The part is the upright that carries a screen and its hood beside a polishing machine. Heights are from the floor.

- Lower support: a clamped socket with a 32.2 mm bore, its top at 896 mm; below it, a 32.4 mm hole at 840 mm.
- Screen brackets: two, with 32.4 mm bores, centred at 1,385 and 1,485 mm and 15 mm thick. They clamp anywhere round the upright.
- Cable: 6 mm diameter, with a round 10 mm plug at the machine's end and an 18 × 14 mm plug at the screen's. It arrives horizontally at 860 mm from the machine's side, in a hollow rib whose floor meets the upright at 851.5 mm, must run hidden, and leaves upward to a socket at 1,560 mm.
- Top: closed by a slit rubber cap for a 28 mm bore, 10 mm deep, with a 6.4 mm hole for the cable.
- Load: about 7.5 kg, overhanging by 8 Nm, and a 100 N push at 1,435 mm.
- Visible, wiped down, near slurry mist.
- Numbers: 20 a year.

A hidden cable and round clamps call for a tube. Stainless 304, 32 × 2 mm, is sawn to length, drilled once and polished. It needs no paint, which the clamps would scratch.

It runs from 780 to 1,520 mm. The lower end passes both supports with 60 mm to spare, and the top stands 27.5 mm above the upper bracket.

The push acts 539 mm above the socket, so with the overhang the tube bends with 54 + 8 = 62 Nm. Its section modulus is 1,330 mm³, which gives about 47 MPa. The push alone moves the screen's middle by about 1.3 mm.

The 14 mm cable hole goes through one wall only, at 860 mm. That is below the socket's top, where the bending moment already falls. The screen's plug does not pass this hole, so the cable is drawn down from the top with its 10 mm plug first, for which the 28 mm bore leaves ample room. The cap then closes the top round the cable.

That plug sets the hole's height. With the hole 6 mm lower, its upper edge would be at 861 mm, only 9.5 mm above the rib's floor, and the plug would not pass. At 860 mm its lower edge stands 1.5 mm above the floor, and the full 14 mm is open.

The part in CadQuery (millimetres):

```python
"""Mast."""

import cadquery as cq

CONSOLE_LEAD_Z = 860
MAST_D = 32
MAST_WALL = 2
MAST_Z = (780, 1520)


def round_bar(d, wall, start, end):
    bar = cq.Workplane("XY", origin=(0, 0, start)).circle(d / 2)
    if wall:
        bar = bar.circle(d / 2 - wall)
    return bar.extrude(end - start)


def make_mast():
    cable_hole = cq.Workplane("YZ", origin=(0, 0, CONSOLE_LEAD_Z)).circle(14 / 2).extrude(-MAST_D)  # clear of the rib's floor, so that the plug passes
    return round_bar(MAST_D, MAST_WALL, *MAST_Z).cut(cable_hole)


result = make_mast()
```
